A robot station's plywood table, 1,140 mm wide and 12 mm thick, needs a support under its front edge and another under its back edge, 300 supports a year in all. Each one bridges two parallel rails, 40 mm wide and 1,090 mm apart between centres, whose top slots take M8 nuts, and it must hold the table's flat underside 40 mm above them. The table has M8 screw holes 500 mm either side of the middle, and nothing may stand up under it; the worst load is a person leaning with 300 N midway between the rails, in a dry room.

A 40 × 40 mm slotted profile gives the height directly, and its top slot takes nuts for the table's screws without any tapped holes. It is sawn to 1,130 mm, which ends flush with the outer faces of the rails, then drilled and anodised.

With a second moment of about 142,000 mm⁴, 300 N at mid-span gives 300 × 1,090 / 4 × 20 / 142,000 = 12 MPa and a sag of about 0.8 mm.

The only machining is a 9 mm hole at each end, 545 mm from the middle, for an M8 screw into the rail. Its 17 mm counterbore goes 13 mm deep, just past the slot's floor at 12.5 mm. A 16 mm washer then bears on solid core, 20 mm wide there, and not on the slot's thin lips. The screw head also stays below the top face, so the table lies flat.

The part in build123d (millimetres):

```python
"""Table bearer."""

from types import SimpleNamespace as Sizes
from build123d import *

PROFILE = 40
EDGE = 0.3
RAIL_X = 545
BEARER_LENGTH = 1130
BOLT_SEAT = (17, 13)  # counterbore for a washer on the solid core, under the slot: diameter, depth
Z = Vector(0, 0, 1)
CUT = Mode.SUBTRACT
PITCH = {2: 0.4, 2.5: 0.45, 3: 0.5, 4: 0.7, 5: 0.8, 6: 1, 8: 1.25}
CLEAR = {2: 2.2, 2.5: 2.7, 3: 3.4, 4: 4.5, 6: 6.6, 8: 9}


def broken(profile, edge=EDGE):
    """The half section of a turned piece, anticlockwise, with its outside corners chamfered."""
    points = [Vector(p) for p in profile]
    if sum(a.cross(b).Z for a, b in zip(points, points[1:] + points[:1])) < 0:
        points.reverse()
    out = []
    for a, b, c in zip(points[-1:] + points, points, points[1:] + points[:1]):
        u, v = (b - a).normalized(), (c - b).normalized()
        size = min(edge, 0.4 * (b - a).length, 0.4 * (c - b).length)
        out += [b - u * size, b + v * size] if edge and b.X and u.cross(v).Z > 0.95 else [b]
    return [(p.X, p.Y) for p in out]


def spun(profile, edge=EDGE):
    return Solid.revolve(Face(Wire.make_polygon([(r, 0, z) for r, z in broken(profile, edge)])), 360, Axis.Z)


def hole(at, along, d, depth, kind="drill"):
    """kind: drill, ream and tap run through; blind tap, blind ream and flat (a counterbore) end at depth."""
    return Sizes(at=Vector(at), along=Vector(along), d=d, depth=depth, kind=kind)


def drill(holes):
    tools = []
    for h in holes:
        steps = [(0, -0.01), (h.d / 2, -0.01), (h.d / 2, h.depth)]
        if h.kind == "blind tap":
            steps += [((h.d - PITCH[h.d]) / 2, h.depth + z) for z in (0, 3 * PITCH[h.d])]
        if h.kind == "blind ream":
            steps += [(h.d / 2 - 0.1, h.depth + z) for z in (0, 1)]
        tools.append(Plane(h.at, z_dir=h.along).location * Rot(0, 0, 20) * spun([*steps, (0, steps[-1][1])], 0))
    if tools:
        add(tools, mode=CUT)


def finished(builder, **features):
    """The piece, carrying the features that its programs need."""
    piece = Part(builder.part.solids())
    vars(piece).update(features)
    return piece


def slotted_section(slots):
    """A profile of the 40 series with slots of 8."""
    slot = [(-4, 21), (-4, 15.5), (-10, 15.5), (-10, 13), (-4.5, 7.5), (4.5, 7.5), (10, 13), (10, 15.5), (4, 15.5), (4, 21)]
    cells = [(k - (slots - 1) / 2) * PROFILE for k in range(slots)]
    with BuildSketch() as section:
        RectangleRounded(slots * PROFILE, PROFILE, 3)
        with Locations([Pos(x, 0) * Rot(0, 0, a) for x in cells for a in (0, 180)] + [Pos(cells[0], 0) * Rot(0, 0, 90), Pos(cells[-1], 0) * Rot(0, 0, -90)]):
            Polygon(*slot, align=None, mode=CUT)
        with Locations([(x, 0) for x in cells]):
            Circle(3.4, mode=CUT)
        for x in cells[1:]:
            with Locations((x - PROFILE / 2, 0)):
                Polygon((7, 17), (-7, 17), (-7, 12), (-13, 6), (-13, -6), (-7, -12), (-7, -17), (7, -17), (7, -12), (13, -6), (13, 6), (7, 12), align=None, mode=CUT)
    return section.sketch.face()


def through_bolts(across_bar):
    return [hole((x, y, PROFILE / 2), -Z, d, depth, kind) for x in (-RAIL_X, RAIL_X) for y in across_bar for d, depth, kind in ((CLEAR[8], PROFILE + 0.1, "drill"), (*BOLT_SEAT, "flat"))]


slots = 1
length = BEARER_LENGTH
holes = through_bolts((0,))

with BuildPart() as bar:
    extrude(Plane.YZ * slotted_section(slots), amount=length / 2, both=True)
    drill(holes)

result = finished(bar, section=slotted_section(slots), holes=list(holes))
```
